- Holds the removable flange of a wire reel; the operator undoes it by hand at each coil change.
- Datum: the flange's outer face, heights outward.
- The plastic hub passes through the flange. Its 40 mm pilot ends at 1.5, and its M36 × 2 thread runs from 4.5 to its end at 16.
- Beyond 16 sits the reel's brake, with washers 30 mm across. It stays in place, so this piece must pass over it.
- A fixed pin stands out of the flange, its inner side 26 mm from the axis.
- Load: a 25 kg coil leaning on the flange. Gloved hands, flux dust.
- 300 a year.

This is a hand nut on a plastic thread, so it should turn easily and never rust. Free-machining brass does both, and turns quickly from bar.

The outside is 50 mm, the most grip I can get while clearing the pin at 26 mm radius. It is knurled for gloves. At 16 mm high the nut ends flush with the hub and stays off the brake.

The flange must be clamped before the nut meets the hub's pilot, which stands 1.5 mm proud. A recess 41 mm across and 2 mm deep clears it, and the ring outside it presses on the flange. The M36 × 2 thread fills the rest and engages the hub over about 10 mm. Its bore passes over the 30 mm brake washers, so a coil change leaves the brake's setting alone.

The part in CadQuery (millimetres):

```python
"""Reel nut. Knurled for the hand."""

import cadquery as cq

COIL_W = 94
DISH = 32
REEL_T = 2
REEL_BORE = 40
REEL_THREAD = 36

HUB_HALF = COIL_W / 2 - DISH
HUB_FRONT = 33
REEL_NUT_L = HUB_FRONT - HUB_HALF - REEL_T

result = (
    cq.Workplane("XZ")
    .polyline([
        (REEL_BORE / 2 + 0.5, 0),
        (25 - 1, 0),
        (25, 1),
        (25, REEL_NUT_L - 1),
        (25 - 1, REEL_NUT_L),
        (REEL_THREAD / 2 + 1, REEL_NUT_L),
        (REEL_THREAD / 2, REEL_NUT_L - 1),
        (REEL_THREAD / 2, 2),
        (REEL_BORE / 2 + 0.5, 2),
    ])
    .close()
    .revolve(360, (0, 0), (0, 1))
)
```
